Two small rotary valves stand side by side in the deck of a knee damper, 7 mm to each side of the middle, and one piece has to keep both from rising and limit each to 112° of turn. Each valve has a collar 10 mm across, flush with the deck and lifted by about 8 N, and above it a neck 7.5 mm across and 1.5 high with a flat 1.6 mm from its axis, which faces straight back when the valve is open and turns anticlockwise, seen from above, to shut it; a magnet 8 mm across is glued onto the neck once the piece is in place, and the motor can stall with 0.06 N·m. The case around them leaves 28.6 mm of width, and 5.6 mm ahead and 11.3 mm behind the valves' axes; M2.5 threads wait 11 mm to each side and 8 mm behind. Yearly need: 4,000.

Only 1.5 mm lies between deck and magnets, so the piece is a flat plate 1 mm thick, which leaves 0.5 mm free. All it does can be cut from sheet by laser in one go.

Each window has a radius of 3.95 mm: 0.2 mm more than the neck, and 1.05 less than the collar, which therefore bears all round. A tooth reaches into the window. Its two sides each lie 1.6 mm from the valve's axis and are turned 112° from each other, so the outer 1 mm of the neck's flat lands on one side at each end of its travel. Stalled at 0.06 N·m, the flat presses with about 18 N at its outer end, 3.4 mm out.

The collar rubs on the plate whenever the valve turns, hence phosphor bronze. The outline stays 0.25 mm inside the case, and two 2.7 mm holes take the screws.

CAD program (CadQuery, mm):

```python
"""Spool retainer. The origin lies at deck level on the middle line, 27 mm ahead of the valves' axes; y runs backward, z up."""

import cadquery as cq

SIDES = (-1, 1)
SMALL_HOLE = 2.7
CYLINDER_W = 32
CYLINDER_BACK = 19.5
VALVE_X = 7
VALVE_Y = 27
STOP_R = 3.75
STOP_FLAT = 1.6
VALVE_TRAVEL = 112
RETAINER_T, RETAINER_SCREWS = 1, [(side * 11, 35) for side in SIDES]
CASE_FRONT = CYLINDER_BACK + 0.2
CASE_BACK = 40
CASE_WALL = 1.7
CASE_PLAY = 0.25

inset = CASE_WALL + CASE_PLAY

beyond = (
    cq.Workplane("XY")
    .center(0, STOP_FLAT)
    .rect(4 * STOP_R, 2 * STOP_R, centered=(True, False))
    .extrude(RETAINER_T)
)
window = (
    cq.Workplane("XY")
    .circle(STOP_R + 0.2)
    .extrude(RETAINER_T)
    .cut(beyond.intersect(beyond.rotate((0, 0, 0), (0, 0, 1), VALVE_TRAVEL)))
)

retainer = (
    cq.Workplane("XY", origin=(0, CASE_FRONT + inset, 0))
    .box(CYLINDER_W - 2 * inset, CASE_BACK - CASE_FRONT - 2 * inset, RETAINER_T, centered=(True, False, False))
    .edges("|Z")
    .fillet(0.5)
    .faces(">Z")
    .workplane(origin=(0, 0, 0))
    .pushPoints(RETAINER_SCREWS)
    .hole(SMALL_HOLE)
)
for side in SIDES:
    retainer = retainer.cut(window.translate((side * VALVE_X, VALVE_Y, 0)))

result = retainer
```
